The lift and swing drives of a mower stand in a steel column that is open on its outer side and on top. A removable cover must keep grass, rain and fingers out; the units inside are sealed in themselves. Measure from the column's centre and the top of its floor plate. The open edges lie 58 mm out, the column is 200 mm from front to back, and its walls end 416 mm up, with their outer top corners rounded to 8.5 mm. The inner wall's outer face is 60 mm from the centre on the far side. Floor plate and top plate, both 8 mm thick, have M4 threads in their outer edges, 78 mm either side of the middle, at heights of -4 and 400 mm. Vine shoots brush past. 40 a year.

One folded sheet closes both openings, so there is no seam at the top edge for rain to enter. It is 2 mm S235, laser-cut with a single bend, and painted.

The inside bend radius is 8 mm. It follows the rounded corners of the column's walls and gives shoots no sharp edge to catch on. The side runs down to 10 mm below the datum, 2 mm past the floor plate's underside, so water drips off clear of the joint. The top reaches right across to the inner wall's outer face.

Four 4.5 mm holes match the threads in the plates' edges. All the screws sit on the outer side, where a fitter can reach them with the column on the machine.

CAD program (build123d, mm):

```python
"""Column cover."""

import math
from collections import namedtuple
from build123d import *

PLATE_T = 8
COLUMN_W = 120
COLUMN_FRONT = -80
COLUMN_BACK = 120
COLUMN_H = 418
SKIN_T = 2
SKIN_R = 8
TOP_PLATE_Z = 396
SKIN_SCREW_Y = 78
PITCH = {3: 0.5, 4: 0.7, 5: 0.8, 6: 1, 8: 1.25, 10: 1.5, 12: 1.75, 16: 2}
LEAD_IN = 0.4
REAM_ROOM = 1
WEST = (-1, 0, 0)
ON_FLOOR = (Align.CENTER, Align.CENTER, Align.MIN)
Holes = namedtuple("Holes", "spots along d depth kind blind pitch", defaults=("drill", False, None))


def outline(*corners):
    """A face through (x, y) corners; a third number rounds that corner."""
    spots, ends = [Vector(c[0], c[1]) for c in corners], []
    for k, corner in enumerate(corners):
        here, r = spots[k], corner[2] if len(corner) > 2 else 0
        back, on = (spots[k - 1] - here).normalized(), (spots[(k + 1) % len(spots)] - here).normalized()
        half = math.radians(back.get_angle(on)) / 2
        ends.append((here + back * (r / math.tan(half)), here + (back + on).normalized() * (r / math.sin(half) - r), here + on * (r / math.tan(half))) if r else (here, None, here))
    edges = [Edge.make_three_point_arc(*e) for e in ends if e[1] is not None]
    edges += [Edge.make_line(a[2], b[0]) for a, b in zip(ends, ends[1:] + ends[:1]) if (a[2] - b[0]).length > 1e-6]
    face = Face(Wire.combine(edges)[0])
    return face if face.normal_at().Z > 0 else -face


def strip(path, t, r):
    """The section of bent sheet: the metal lies left of the path, every bend has the inside radius r."""
    spots = [Vector(*p) for p in path]
    ways = [(b - a).normalized() for a, b in zip(spots, spots[1:])]
    near, far = [], []
    for k, p in enumerate(spots):
        a, b = ways[max(k - 1, 0)], ways[min(k, len(ways) - 1)]
        q = p + Vector(-a.Y - b.Y, a.X + b.X) * (t / (1 + a.dot(b)))
        radii = (0, 0) if k in (0, len(ways)) else (r + t, r) if a.cross(b).Z > 0 else (r, r + t)
        near.append((p.X, p.Y, radii[0]))
        far.append((q.X, q.Y, radii[1]))
    return outline(*near, *far[::-1])


def drill(*sets):
    """Cuts sets of holes in the piece being built. Blind threads and reamed holes keep some pilot hole under them."""
    for h in sets:
        with Locations(*[Plane(spot, z_dir=h.along) for spot in h.spots]):
            Cylinder(h.d / 2, h.depth, align=ON_FLOOR, mode=Mode.SUBTRACT)
            if h.blind and h.kind == "tap":
                Cylinder((h.d - PITCH[h.d]) / 2, h.depth + 3 * PITCH[h.d], align=ON_FLOOR, mode=Mode.SUBTRACT)
            if h.blind and h.kind == "ream":
                Cylinder(round(h.d - 0.2, 1) / 2, h.depth + REAM_ROOM, align=ON_FLOOR, mode=Mode.SUBTRACT)
            if h.kind == "ream":
                Cone(h.d / 2 + LEAD_IN, h.d / 2, LEAD_IN, align=ON_FLOOR, mode=Mode.SUBTRACT)


SKIN_SCREWS_Z = (-PLATE_T / 2, TOP_PLATE_Z + PLATE_T / 2)

with BuildPart() as part:
    section = strip([(COLUMN_W / 2, -PLATE_T - 2), (COLUMN_W / 2, COLUMN_H), (-COLUMN_W / 2, COLUMN_H)], SKIN_T, SKIN_R)
    extrude(Plane.XZ * section, (COLUMN_BACK - COLUMN_FRONT) / 2, both=True)
    drill(Holes([(COLUMN_W / 2, k * SKIN_SCREW_Y, z) for z in SKIN_SCREWS_Z for k in (1, -1)], WEST, 4.5, SKIN_T))

result = part.part
```
